There is a spare cable opening in the top of our control cabinet, and it needs a removable blank that keeps dust and splashes out (IP54).

Measured from the opening's centre: it is 260 × 80 mm with 25 mm corners, in 1.5 mm sheet. Six 4.5 mm holes surround it, at x −85, 0 and 60, and y −47 and 47. A 2 mm rubber gasket goes between the sheet and the blank and should end up 1.6 mm thick.

The blank sits on the inside, and its screws are driven from above with one hand, so nothing loose may have to be held inside. A cable gland's nut, 28 mm across corners, sits inside at x −57, y 71. Nothing rests on the blank. 200 a year.

Since nobody can hold a nut inside, the blank carries its own: ten M4 clinch nuts pressed into 5.4 mm holes. Six match the cabinet's, and four are added at the ends. The plate is laser-cut DC01, powder-coated and 2 mm thick, enough to press the nuts into.

It measures 288 × 108 mm, which laps the opening by 14 mm all round. The six screws along its long sides, 7 mm outside the opening's edge, run down the middle of that band, so the gasket is pressed on both sides of them. Toward the gland the plate ends at 54 mm, and the nut's nearest corner is at 57.

Those six alone wouldn't seal the plate's ends, which lie 59 and 84 mm past the last of them. To squeeze even soft rubber (2 N/mm²) by 0.4 mm takes about 450 N on each 80 × 14 mm end strip, and that would bend the plate away by 1.4 and 4.5 mm. So four more clinch nuts sit at x ±137 and y ±30. Taken as one beam over its five rows of screws, the plate then bows by at most 0.2 mm under the 11 N/mm of both long strips (2 × 14 mm × 0.4 N/mm²). The corners, 17 mm outside the end screws, lift by about 0.2 mm, reckoned on a strip 45 mm wide across each end; with the screws at y ±20 it would be 0.6 mm. Midway between a corner and the next side screw that adds up to 0.3 mm, so the rubber stays squeezed all round.

The designers of the cabinet and the gasket are asked for four 4.5 mm holes to match. The pendant that lies on the cabinet also has to move off the two screw heads at x 137: it is 72 mm wide, and there are 74 mm between them and the cabinet's side.

The corners keep the opening's 25 mm radius. The plate is otherwise plain, so that it can be drilled for whatever cable comes later.

The part in CadQuery (millimetres):

```python
"""Entry plate. The opening's centre is at (0, 97); z = 0 is the gasket's side, and z points down into the cabinet."""

import cadquery as cq

CLINCH_HOLE = 5.4  # for self-clinching nuts M4


def grid_of(across, up, centre=(0, 0)):
    return [(centre[0] + i * across / 2, centre[1] + j * up / 2) for i, j in ((-1, -1), (1, -1), (1, 1), (-1, 1))]


ENTRY_W, ENTRY_D, ENTRY_R, ENTRY_LAP, ENTRY_T, ENTRY_AT = 260, 80, 25, 14, 2, (0, 97)
ENTRY_HOLES = [(x, ENTRY_AT[1] + side * (ENTRY_D + ENTRY_LAP) / 2) for x in (-85, 0, 60) for side in (-1, 1)]
ENTRY_HOLES += grid_of(ENTRY_W + ENTRY_LAP, 60, ENTRY_AT)  # these four press the gasket at the ends

plate = (
    cq.Workplane("XY")
    .center(*ENTRY_AT)
    .rect(ENTRY_W + 2 * ENTRY_LAP, ENTRY_D + 2 * ENTRY_LAP)
    .extrude(ENTRY_T)
    .edges("|Z")
    .fillet(ENTRY_R)
)
holes = cq.Workplane("XY").pushPoints(ENTRY_HOLES).circle(CLINCH_HOLE / 2).extrude(ENTRY_T)

result = plate.cut(holes)
```
